- Braces the T-joint of a cart's bumper, from above.
- The cross member is a 30 mm square tube, 498 mm long. A 30 mm wide arm runs back from the middle of its rear face. Their tops are level.
- Datum: the middle of that rear face.
- A thin cover, 510 × 80 mm, lies on top. It reaches from 32 mm ahead of the datum to 48 mm behind it, and is held by two M3 screws, 15 mm ahead and 232 mm to each side. The cross member has clearance holes for their tips.
- A scanner hangs close below, beside the arm, so nothing may project downward.
- Load: 500 N rearward, 336 mm out from the middle: 168 N·m.
- Hands reach the exposed edges.
- 50 a year, outdoors.

A blow at one end tries to fold the cross member round the arm. A flat plate over the joint resists this in its own plane, and keeps clear of the scanner. I laser cut it from 3 mm S235.

It spans the whole 498 mm of the cross member and tapers to a 40 mm wide tip, 105 mm back along the arm. The joint is thus held over that length as well as by the butt weld at the arm's end.

Two windows, 85 × 51 mm, save weight, and both lie under the cover. The cover's M3 screws need a thread, and 3 mm of plate gives one, so the holes are tapped here in a jig and no nuts are needed. The outer corners have a 4 mm radius and the edges a 0.3 mm chamfer, ground by hand because the plate is too large to tumble.

The model, in build123d:

```python
"""Bumper gusset. Braces the carrier, which is the brief's cross member, against a blow on its end; the windows lie under the cover.

Forward is -y, and the plate's underside is z = 0. The brief's datum lies at (0, -100, -15).
"""

from build123d import *

EDGE_BREAK = 0.3  # ground on the open edges of sheets too large to tumble; such a piece is raw until then
TUBE = 30
TUBE_R = 3
both_sides = lambda points: [(s * x, y) for x, y in points for s in (1, -1)]
CARRIER_Y = -115
CARRIER_L = 498
COVER_SIZE = (510, 80)
COVER_Y = -92
COVER_SCREW_X = 232
GUSSET_T = 3
GUSSET_TIP = 5
GUSSET_BASE = 115
raw = False

front, rear = CARRIER_Y - TUBE / 2 + TUBE_R, COVER_Y + COVER_SIZE[1] / 2
back = CARRIER_Y + TUBE / 2 - TUBE_R
half = [(CARRIER_L / 2, front), (CARRIER_L / 2, back), (GUSSET_BASE + 80, back), (GUSSET_BASE, rear), (20, GUSSET_TIP)]
with BuildPart() as gusset:
    with BuildSketch() as outline:
        Polygon(*half, *[(-x, y) for x, y in half[::-1]], align=None)
        fillet(outline.vertices(), 4)
        with Locations(*both_sides([((GUSSET_BASE + TUBE / 2) / 2, (CARRIER_Y + rear) / 2)])):
            RectangleRounded(GUSSET_BASE - TUBE, rear - CARRIER_Y - 12, 8, mode=Mode.SUBTRACT)
    extrude(amount=GUSSET_T)
    if not raw:
        chamfer(gusset.edges().filter_by(Plane.XY), EDGE_BREAK)
    with Locations(*both_sides([(COVER_SCREW_X, CARRIER_Y)])):
        Hole(1.5)

result = gusset.part
```
